Behind a cutting robot's elbow, a small motor drives a hollow shaft by belt. The chamber is open to the rear and needs a removable cover.

Datum: the housing's rear rim and the shaft axis.

- The rim is a circle 156 across round the shaft, running into an ear that ends 153 to the side, 108 high at the shaft and 84 at its end, where its corners have a radius of 16.
- M4 threads: five on a 145 circle, at 75°, 140°, 180°, 220° and 285° from the ear's direction; two more 144.5 out and 35 above and below.
- Belt and pulleys stay inside the rim. Three leads, up to 6 mm thick, leave the hollow shaft, turn back within 43 mm of the axis, and stand 17 mm proud of the rim, highest about 20 mm from the axis.
- An M16 × 1.5 cable fitting must be able to enter on the axis; normally it is plugged.
- Spatter, metal dust, knocks in transport.
- 200 covers a year.

Only the leads need depth, so the cover is a flat plate with a shallow dome over the shaft. A deep box over the whole chamber would make the elbow bulkier for nothing.

Spatter and knocks speak against thin plastic. The dome and the threaded centre would take several operations in sheet metal, while a sand casting in A356 gives both in one simple two-part mould. Milling is left for the joint face and the holes.

The plate is 5 mm thick and follows the rim, with 3° of draft on its edge. The dome rises 20 mm above it. Its inside lies 20 mm behind the rim at the axis and 19.4 mm where the leads stand highest, which leaves them 2.4 mm.

Its middle is 5 mm thick. A shallow spot face for the plug leaves 4 mm, or 2.7 turns of the M16 × 1.5 thread, which is enough for a plug or a light cable fitting. Seven screw holes have 1 mm counterbores. The screws stand up to 130 mm apart, so the joint closes on liquid gasket, which keeps the metal dust out.

CAD program (FreeCAD, mm):

```python
"""Belt cover. The shaft's axis runs along x at z = 180, and the housing's rear rim lies at x = 70. The dome points to -x, the ear to +y."""

import math
import FreeCAD as App
import Part
from FreeCAD import Vector

ELBOW_OFFSET = 180
CLEARANCE = {3: 3.4, 4: 4.5, 5: 5.5, 6: 6.6, 8: 9, 10: 11}
X_DIR = Vector(1, 0, 0)


def ring(pcd, angles):
    """Places on a bolt circle, at the given angles."""
    return [(pcd / 2 * math.cos(math.radians(a)), pcd / 2 * math.sin(math.radians(a))) for a in angles]


ELBOW_REAR = 70
ELBOW_FRONT = 244
HOUSING = [(0, ELBOW_REAR), (78, ELBOW_REAR), (78, 102), (74, 108), (68, 114), (66, ELBOW_FRONT), (0, ELBOW_FRONT)]
EAR_END = 153
EAR_HALF = (54, 42)
EAR_CORNER = 16
BELT_COVER_SPOTS = ring(145, (75, 140, 180, 220, 285)) + [(144.5, 35), (144.5, -35)]
BELT_COVER_T = 5
DOME = [(0, 45), (34, 46), (52, 50), (62, 57), (66, ELBOW_REAR - BELT_COVER_T + 1), (0, ELBOW_REAR - BELT_COVER_T + 1)]
DOME_ROOM = [(0, 50), (33, 51), (49.5, 54.5), (58, 60.5), (62, ELBOW_REAR + 3), (0, ELBOW_REAR + 3)]


def spin(points):
    """Revolves an outline of (radius, x) about the shaft's axis."""
    outline = [Vector(x, r, ELBOW_OFFSET) for r, x in points]
    face = Part.Face(Part.makePolygon(outline + outline[:1]))
    return face.revolve(Vector(0, 0, ELBOW_OFFSET), X_DIR, 360)


def counterbore(x, y, z, d, depth, sink):
    """A hole from the face at x toward +x. sink: a counterbore of that diameter, from that height down to the face."""
    start = Vector(x - sink[1], y, ELBOW_OFFSET + z)
    hole = Part.makeCylinder(d / 2, sink[1] + depth + 0.01, start, X_DIR)
    return hole.fuse(Part.makeCylinder(sink[0] / 2, sink[1], start, X_DIR))


def ear_outline(x, inset=0):
    """The belt housing's ear, seen along the shaft's axis."""
    root, tip = EAR_HALF
    slope = math.atan((root - tip) / EAR_END)
    r = EAR_CORNER - inset
    # centre of the rounded corner
    cy = EAR_END - EAR_CORNER
    cz = root - cy * math.tan(slope) - EAR_CORNER / math.cos(slope)

    def corner(angle, side):
        return Vector(x, cy + r * math.cos(angle), ELBOW_OFFSET + side * (cz + r * math.sin(angle)))

    root_z = root - inset * math.tan(slope) - inset / math.cos(slope)
    low, high = (Vector(x, inset, ELBOW_OFFSET + side * root_z) for side in (-1, 1))
    tangent = math.pi / 2 - slope
    return Part.Wire([
        Part.LineSegment(low, corner(tangent, -1)).toShape(),
        Part.Arc(corner(tangent, -1), corner(tangent / 2, -1), corner(0, -1)).toShape(),
        Part.LineSegment(corner(0, -1), corner(0, 1)).toShape(),
        Part.Arc(corner(0, 1), corner(tangent / 2, 1), corner(tangent, 1)).toShape(),
        Part.LineSegment(corner(tangent, 1), high).toShape(),
        Part.LineSegment(high, low).toShape(),
    ])


def belt_cover_casting():
    draft = BELT_COVER_T * math.tan(math.radians(3))
    front = ELBOW_REAR - BELT_COVER_T
    ear = Part.makeLoft([ear_outline(ELBOW_REAR), ear_outline(front, draft)], True, True)
    r = HOUSING[1][0] - 0.3
    disc = Part.makeCone(r, r + draft, BELT_COVER_T, Vector(front, 0, ELBOW_OFFSET), X_DIR)
    cover = ear.fuse(disc).removeSplitter()
    cover = cover.fuse(spin(DOME)).removeSplitter()
    return cover.cut(spin(DOME_ROOM))


cover = belt_cover_casting()
for y, z in BELT_COVER_SPOTS:
    cover = cover.cut(counterbore(ELBOW_REAR - BELT_COVER_T + 1, y, z, CLEARANCE[4], BELT_COVER_T - 1, (7.5, 3)))
# conduit hole
cover = cover.cut(counterbore(46, 0, 0, 16, 5, (23, 2)))

result = cover.removeSplitter()
Part.show(result)
```
